- Job: close the slot in a machine's hood round a gear lever, against fingers and swarf, while the lever still moves.
- Slot: 198 x 30 mm with round ends, level, in flat 2 mm painted sheet. Its centre is the datum.
- Lever: a round 14 mm bar through the slot's centre line. It pivots 106 mm behind the sheet's inner face and swings 25 degrees to each side, so it moves about 50 mm each way at the sheet.
- The lever is pushed in from outside after the hood is in place.
- The inner face of the sheet is free round the slot.
- Oily hands and metal dust, indoors. Gears are changed by hand, at standstill.
- Quantity: 60 a year.

A lever that sweeps 100 mm needs a cover that gives way round it, so I use a rubber sheet with a slit. NBR stands the oil on the operator's hands, and 3 mm is stiff enough to spring back behind the lever.

The slit is a plain cut, only as wide as the laser's kerf, 0.2 mm. A slit 11.5 mm wide would also stay in touch with the 14 mm lever, but away from it dust, small chips and a thin finger could pass through the whole 11.5 mm. With the plain cut the lips all but meet there. Each lip is free over 14.9 mm, from the slot's edge to the slit, and bends inward in the 8 mm between bar and slot's edge. Close beside the bar the lips stand apart in a short wedge, where small chips can still pass. A finger can still be forced in, most easily there, but doesn't slip through.

The slit is as long as the slot, 198 mm. The lever's flank comes to about 57 mm from the middle, so it never pulls at the slit's ends. Each end is a 3 mm hole, so that no tear starts there. These two holes stay open, and dust and chips under 3 mm can still pass them.

A border of 15 mm all round gives the glue its area and makes the sheet 228 x 60 mm. Laser cutting saves a die that 60 pieces wouldn't repay.

The part in build123d (millimetres):

```python
"""Front apron."""

from build123d import *

Z = Vector(0, 0, 1)
CUT = Mode.SUBTRACT
LEVER_SLOTS = {"front": (198, 30), "top": (52, 18)}
APRON_T, APRON_LAP, APRON_SLIT, APRON_HOLE = 3, 15, 0.2, 3  # rubber behind the front slot: thickness, border round the slot, width of the slit (the laser's kerf), holes at its ends


def prism(sketch, way, reach, mode=Mode.ADD):
    extrude(sketch.moved(Location(way * min(reach))), amount=abs(reach[1] - reach[0]), dir=way, mode=mode)


def slot(plane, at, length, width, turn=0):
    with BuildSketch(plane) as sketch:
        with Locations(at):
            SlotOverall(length, width, rotation=turn)
    return sketch.sketch


name = "front"

length, width = LEVER_SLOTS[name]
with BuildPart() as sheet:
    prism(slot(Plane.XY, (0, 0), length + 2 * APRON_LAP, width + 2 * APRON_LAP), Z, (0, APRON_T))
    prism(slot(Plane.XY, (0, 0), length - APRON_HOLE, APRON_SLIT), Z, (0, APRON_T), CUT)
    with Locations(((APRON_HOLE - length) / 2, 0), ((length - APRON_HOLE) / 2, 0)):
        Hole(APRON_HOLE / 2)  # no tear starts from a round end

result = sheet.part
```
